The drive for a robot's last axis crosses its wrist joint on this small shaft, from a belt pulley outside to a bevel gear inside. Zero is the inner face of the inner bearing; plus is outward.

- Bearings of 10 mm bore, 5 mm wide, at 0 to 5 and 13 to 18 mm, with a spacer between their inner rings.
- Pulley: 8 mm bore, 2 mm keyway, hub from 18 to 25.3 mm.
- Bevel gear: 6 mm bore, back face at −6.5 mm, with an M3 set screw at −10.5 mm. Its position sets the mesh. Its teeth meet the mating gear's at −18.7 mm, 6.8 mm from the shaft's axis.
- The mating gear's axis crosses at −25.5 mm. Stay 5 mm away from it.
- Seal lip for a 12 mm shaft, between −2.5 and −5.5 mm, with grease on the gear's side.
- Up to 1 N·m in both directions, about 6,000 rpm.

A thousand are needed each year.

From the pulley inward the bores are 8, 10 and 6 mm, with a 12 mm seal between the last two. The shaft therefore steps up to a 12 mm collar and down again. The bearings stop against one side of the collar, and the gear's back face lies on the other, which locates it along the shaft. The seal runs on the collar between them.

The thin end decides the strength. A flat 0.6 mm deep takes the set screw, so it cannot slip round or raise a burr that locks the gear on. Taken as a 5.4 mm round, the shaft there sees 16 × 1 / (π × 0.0054³) = 32 MPa of torsion. The gear's teeth add more: they push sideways with 1 / 0.0068 = 147 N, 10.7 mm from the flat's end at −8 mm, and bend the shaft there with 32 × 147 × 0.0107 / (π × 0.0054³) = 102 MPa, to and fro with each turn. Together that is √(102² + 3 × 32²) = 116 MPa. Even if the sharp corners double it, it stays well below the 400 MPa or more that quenched and tempered 42CrMo4 bears without end.

The pulley has a key seat 1.2 mm deep and an M3 end thread. Bearing seat and collar are ground. The shaft is 43 mm long and ends 7.5 mm from the mating gear's axis.

The model, in FreeCAD:

```python
"""J6 cross shaft."""

import math

import FreeCAD as App
import Part
from FreeCAD import Vector

PITCH = {3: 0.5, 4: 0.7, 5: 0.8, 6: 1.0, 8: 1.25, 10: 1.0}
TAP_DRILL = {3: 2.5, 4: 3.3, 5: 4.2, 6: 5.0, 8: 6.8, 10: 9.0}
JOURNAL_GRIP = 0.006
POINT = math.tan(math.radians(20)) / 2  # a drill's point, by the diameter


def spun(profile):
    """A round body along Z from (diameter, z) pairs; its ends are closed to the axis."""
    points = [(0, profile[0][1]), *((d / 2, z) for d, z in profile if d), (0, profile[-1][1])]
    wire = Part.makePolygon([Vector(r, 0, z) for r, z in [*points, points[0]]])
    return Part.Face(wire).revolve(Vector(0, 0, 0), Vector(0, 0, 1), 360)


KEYS = {8: (2, 1.2, 1.0), 12: (4, 2.5, 1.8), 14: (5, 3, 2.3), 22: (4, 1.5, 1.8), 42: (6, 2.5, 2.8)}  # by shaft: width, depth in the shaft, depth in the hub; DIN 6885, but smaller on the hollow shafts of 22 and 42
WRIST_SEAL = (12, 19, 3)
MITRE_BORE = 6


def key_seat(d, middle, long):
    """A key seat on +X, run out at the upper end."""
    wide, deep, _ = KEYS[d]
    x, r = d / 2 - deep, wide / 2
    low, high = middle - (long - wide) / 2, middle + long / 2 + wide
    a, b = Vector(x, -r, low), Vector(x, r, low)
    c, e = Vector(x, r, high), Vector(x, -r, high)
    wire = Part.Wire([
        Part.Arc(a, Vector(x, 0, low - r), b).toShape(),
        Part.LineSegment(b, c).toShape(),
        Part.LineSegment(c, e).toShape(),
        Part.LineSegment(e, a).toShape(),
    ])
    return Part.Face(wire).extrude(Vector(deep + 0.1, 0, 0))


def flat(d, start, end):
    """A flat on +X for a set screw."""
    return Part.makeBox(0.7, 12, end - start, Vector(d / 2 - 0.6, -6, start))


def end_thread(z, m):
    """A tapped hole down from the upper end."""
    depth = 2.5 * m - (m == 3) * 1
    core, deep = TAP_DRILL[m], depth + 3 * PITCH[m]
    return spun([(0, z - deep - core * POINT), (core, z - deep), (core, z - depth), (m, z - depth), (m, z + 1)])


edge = 0.2
mitre = MITRE_BORE - 0.01
land = WRIST_SEAL[0]
journal = 10 + JOURNAL_GRIP
hub = 7.99

# (diameter, z) corners in rising z, with the outer edges chamfered
shaft = spun([
    (mitre - 2 * edge, -18), (mitre, -18 + edge), (mitre, -6.5),
    (land - 2 * edge, -6.5), (land, -6.5 + edge), (land, -edge), (land - 2 * edge, 0),
    (journal, 0), (journal, 17.8 - edge), (journal - 2 * edge, 17.8),
    (hub, 17.8), (hub, 25 - edge), (hub - 2 * edge, 25),
])

for cut in (key_seat(8, 21.6, 6), flat(MITRE_BORE, -13, -8), end_thread(25, 3)):
    shaft = shaft.cut(cut)

result = shaft
Part.show(result)
```
